- Seals and grips a cable harness where it enters the turning part of a robot (IP54).
- Two identical pieces lie on each other in one groove, so 800 are needed a year.
- Datum: the bore's centre.
- Housing: bore 63 mm, with a groove 66 mm across and 6.8 mm wide.
- Steel plates, 62 mm across, lie above and below. Each has a slot to its rim for the conduit and for every lead, 1 mm wider than what lies in it. Three M4 screws at (±23.5, −5) and (0, 10.5) draw them together.
- Through it pass a 28 mm conduit at (0, −10), 12 mm leads at (±16, 10) and 7 mm leads at (±6, 20.5).
- The leads already have plugs that are larger than their holes.
- The harness doesn't slide or turn here. It sees grease and oil mist.

The plugs can't be threaded through, so each lead has to enter from the side. I cut a slit from the conduit's hole and from each lead's hole to the rim, 0.15 mm wide, the trace of one laser pass.

A slit alone would leak. It is therefore skewed by 12° to the radius. With the upper piece turned over, its slits slant the other way, and each piece covers the other's cuts. The hole pattern is symmetrical, so the holes still line up.

Each piece is 4 mm nitrile. Two make 8 mm, which the plates squeeze to 6.8 mm, 15%. The rubber swells into the groove and onto the leads, so the holes are cut at the leads' own diameters. That leaves no free room there, and the surplus bulges into the plates' slots. The 67 mm rim is 1 mm over the groove and sits tight before clamping. This also shuts the slits, which lie in the plates' slots, where no steel presses on them: the rim loses 3.1 mm of its girth, and the five slits take up only 0.75 mm. Nitrile stands the grease, and laser cutting needs no die for the fine slits.

CAD program (OpenSCAD, mm):

```openscad
// Harness grommet.

$fn = 192;

GROMMET_D = 67;
GROMMET_T = 4;
CLAMP_SCREWS = [[-23.5, -5], [23.5, -5], [0, 10.5]];
CONDUIT_D = 28;

GROMMET_HOLES = [[CONDUIT_D, [0, -10]], [12, [-16, 10]], [7, [-6, 20.5]], [12, [16, 10]], [7, [6, 20.5]]];  // conduit, then a 12 mm and a 7 mm lead on each side
GROMMET_SLIT = 0.15;  // one cut of the laser
SLIT_SKEW = 12;       // at this angle to the radius


module punch(d, spots) {
    for (spot = spots)
        translate(spot) circle(d = d);
}

// Squeezed between two plates, it swells into the housing's groove and onto the harness, which it seals and takes round.
// Each lead goes in from the side, through a slit to the rim; the upper ply lies turned over, and covers the slits of the lower.
module harness_grommet_outline() {
    difference() {
        circle(d = GROMMET_D);
        for (h = GROMMET_HOLES)
            punch(h[0], [h[1]]);
        punch(4, CLAMP_SCREWS);
        for (h = GROMMET_HOLES)
            translate(h[1])
                rotate(atan2(h[1].y, h[1].x) + SLIT_SKEW)
                    translate([0, -GROMMET_SLIT / 2])
                        square([GROMMET_D / 2, GROMMET_SLIT]);
    }
}

linear_extrude(GROMMET_T)
    harness_grommet_outline();
```
